This is the first reduction, 2.5:1, in the wheel drive of a floor robot: it takes its motion from a nylon pinion with 12 teeth of module 0.5 on a 4,700 rpm motor and passes it to a nylon wheel with 30 teeth of module 0.5, each 10.5 mm from its own axis. The nylon pinion's profile is shifted out by 0.3 modules and the nylon wheel's in by 0.3. The reduction turns on a fixed 2 mm steel pin between faces at 2.1 and 8.4 mm above the case's datum; the motor pinion spans 2.0 to 6.0 mm and the driven wheel 5.2 to 7.9 mm. The torque reaches 23 mN·m at most, the grease is applied once, and 200,000 are needed a year.

Two sets of teeth on one pin call for a single compound gear. I mould it in acetal, which slides well on steel and runs against nylon with less wear than nylon on nylon.

The centre distances fix 30 teeth for the wheel and 12 for the pinion. Twelve standard teeth would be undercut, so the pinion's profile is shifted out by 0.3 modules and the wheel's in by the same. Each one's mate is shifted the opposite way, which keeps the centres.

The wheel is 2.6 mm thick, from 2.2 to 4.8 mm, and stops 0.4 mm below the next wheel. The pinion runs on to 8.2 mm, past both faces of its mate. Along the pin 0.3 mm of play remains, and the bore is 2.12 mm.

At 23 mN·m the pinion's teeth carry 23 / 3 = 7.7 N. Over 2.7 mm of contact, with a form factor of 0.25, that is about 23 MPa, which acetal stands at peak load.

The model, in CadQuery:

```python
"""First gear."""

import math
import cadquery as cq

PINION_TEETH, SHIFT = 12, 0.3
WHEEL_STAGES = [(0.5, 30), (0.5, 30), (0.6, 40), (0.7, 34)]  # module and teeth of each driven gear
LEVELS = (2.2, 5.2, 9.6)  # the three planes of gears in the case
GEAR_PIN = 2


def polar(r, angle):
    return r * math.cos(math.radians(angle)), r * math.sin(math.radians(angle))


def gear(module, teeth, shift, z0, z1, phase=0):
    """Involute teeth of 20 degrees, with a tooth on the angle phase and 0.16 modules of backlash to a pair."""
    pressure, pitch = math.radians(20), module * teeth / 2
    base, root, tip = pitch * math.cos(pressure), pitch - module * (1.25 - shift), pitch + module * (1 + shift)
    involute = lambda angle: math.tan(angle) - angle
    thick = (math.pi / 2 + 2 * shift * math.tan(pressure) - 0.08) / teeth + involute(pressure)
    half = lambda r: math.degrees(thick - involute(math.acos(min(base / r, 1))))
    flank = [root, max(pitch, (root + tip) / 2 - 0.2 * module), tip]
    profile = cq.Workplane("XY", origin=(0, 0, z0)).moveTo(*polar(root, phase - half(root)))
    for k in range(teeth):
        middle = phase + 360 * k / teeth
        rise, fall = [polar(r, middle - half(r)) for r in flank], [polar(r, middle + half(r)) for r in reversed(flank)]
        if k:
            profile = profile.lineTo(*rise[0])
        profile = profile.threePointArc(*rise[1:]).lineTo(*fall[0]).threePointArc(*fall[1:])
    return profile.close().extrude(z1 - z0)


wheel_module, wheel_teeth = WHEEL_STAGES[0]
wheel_z = (LEVELS[0], LEVELS[1] - 0.4)
pinion_z = (LEVELS[1] - 0.4, LEVELS[1] + 3)
bore = GEAR_PIN + 0.12

wheel = gear(wheel_module, wheel_teeth, -SHIFT, *wheel_z, phase=180 / wheel_teeth)
pinion = gear(WHEEL_STAGES[1][0], PINION_TEETH, SHIFT, *pinion_z)

result = wheel.union(pinion).faces(">Z").workplane(origin=(0, 0, 0)).hole(bore)
```
